Two drone batteries slide in side by side, and one hand-turned part must lock both, then free both after a quarter turn. It turns on a Ø5 shoulder screw whose head stands 10 mm off a fixed post. A wave washer, 5.3 x 10, 1.5 high when free and 70 N/mm, goes under that head. The batteries' rear faces lie 0.2 mm further forward in the drone than the post's face, clear of the part. The gap between them is 9 mm, widened to 16 around the screw. From the post stands a lug, 2 wide and 2.4 high, on a radius of 4.8 over 100° between the centres of its round ends, centred straight up; a ridge across its middle rises to 3.15 with 35° flanks. A Ø3 x 2 magnet must sit at the post's face, 5 from the axis and 75° below the left half of the line across both batteries when locked. A hard landing pushes each battery out with 40 N. The yearly need is 10,000.

Locked, the part must reach over both batteries; open, it must fit the 9 mm gap. A bar 46 long and 8 wide does both: it overlaps each battery by 15 mm beyond the widened gap, and clears each by 0.5 when upright. The 15 mm hub uses the wider space round the screw.

The lug runs in a curved groove whose ends stop the quarter turn. Two notches in its floor take the ridge, one for each position. The washer's seat is 9.2 above the post, which leaves it 0.8 and so about 49 N. Riding over the ridge lifts the part 0.35 and raises that to 73 N. Before friction, this takes 73 x tan 35° x 4.8 = 245 N mm, or 11 N at the tip. A hard landing's 80 N can lift the part off its ridge, but doesn't turn it.

I mould it in PA6-GF30, which bears the rubbing of the detent. The magnet is glued into a blind hole 0.1 wider than itself.

CAD program (CadQuery, mm):

```python
"""Retainer, locked: origin on the screw's axis at the post's face, X toward the left battery, Y down, Z away from the post."""

from math import cos, radians, sin, tan
import cadquery as cq

UP = (0, 0, 1)
DOWN = (0, 0, -1)
SIDES = (1, -1)
WALL = 2
DRAFT = 1
LOW_DRAFT = 0.6
GLUE = 0.1
KNOB_L, KNOB_W, KNOB_H, KNOB_HUB, KNOB_SEAT, KNOB_TURN = 46, 8, 13, 15, 9.2, 90
LUG_R, LUG_W, LUG_H, LUG_ARC, LUG_GROOVE, DETENT_H, DETENT_FLANK, MAGNET_R, MAGNET_ANGLE = 4.8, 2, 2.4, 100, 2.8, 0.35, 35, 5, 75
PIVOT_D = 5


def lean(height, draft=DRAFT):
    return abs(height) * tan(radians(draft))


def polar(r, angle):
    return r * cos(radians(angle)), r * sin(radians(angle))


def drafted(length, width, r, height, draft=DRAFT):
    """A rounded block that narrows upward."""
    base = cq.Sketch().rect(length, width).vertices().fillet(r)
    return cq.Workplane("XY").placeSketch(base).extrude(height, taper=draft)


def bore(at, d, depth, way=DOWN, draft=DRAFT):
    """A drafted hole that is d across at its bottom."""
    return cq.Solid.makeCone(d / 2 + lean(depth, draft), d / 2, depth, cq.Vector(*at), cq.Vector(*way))


def detent_tooth(width):
    """The shape of the ridge on the post's lug, along X; here it cuts the notches. The wave washer presses one of the retainer's two notches onto it."""
    tip = LUG_GROOVE + DETENT_H
    foot = 0.9 + (tip - LUG_H) / tan(radians(DETENT_FLANK))
    return (
        cq.Workplane("YZ", origin=(LUG_R - 0.1, 0, 0))
        .polyline([(-foot, LUG_H), (foot, LUG_H), (0.9, tip), (-0.9, tip)])
        .close()
        .extrude(width / 2, both=True)
    )


knob = drafted(KNOB_L, KNOB_W, 3, KNOB_H - 2).faces(">Z").edges().fillet(1.5)
knob = knob.union(cq.Workplane(obj=cq.Solid.makeCone(KNOB_HUB / 2, (KNOB_HUB - 1) / 2, KNOB_H)))
for s in SIDES:
    knob = knob.cut(drafted(13, KNOB_W - 2 * WALL, 1, KNOB_H - 2 - WALL).translate((s * 14.5, 0, 0)))
knob = knob.cut(cq.Workplane("XY").moveTo(*polar(MAGNET_R, MAGNET_ANGLE)).circle((3 + GLUE) / 2).extrude(2))
knob = knob.cut(bore((0, 0, KNOB_H), 10.6, KNOB_H - KNOB_SEAT))
knob = knob.cut(bore((0, 0, 0), PIVOT_D + 0.1, KNOB_H, UP, LOW_DRAFT))

# the post's lug ends the quarter turn in this groove
start = 271 - LUG_ARC / 2 - KNOB_TURN
end = start + LUG_ARC + KNOB_TURN - 2
middle = (start + end) / 2
inner, outer = LUG_R - (LUG_W + 0.3) / 2, LUG_R + (LUG_W + 0.3) / 2
groove = (
    cq.Workplane("XY")
    .moveTo(*polar(outer, start))
    .threePointArc(polar(outer, middle), polar(outer, end))
    .tangentArcPoint(polar(inner, end), relative=False)
    .threePointArc(polar(inner, middle), polar(inner, start))
    .tangentArcPoint(polar(outer, start), relative=False)
    .close()
    .extrude(LUG_GROOVE)
)
knob = knob.cut(groove)
for turn in (0, KNOB_TURN):
    knob = knob.cut(detent_tooth(LUG_W).rotate((0, 0, 0), (0, 0, 1), 270 - turn))

result = knob
```
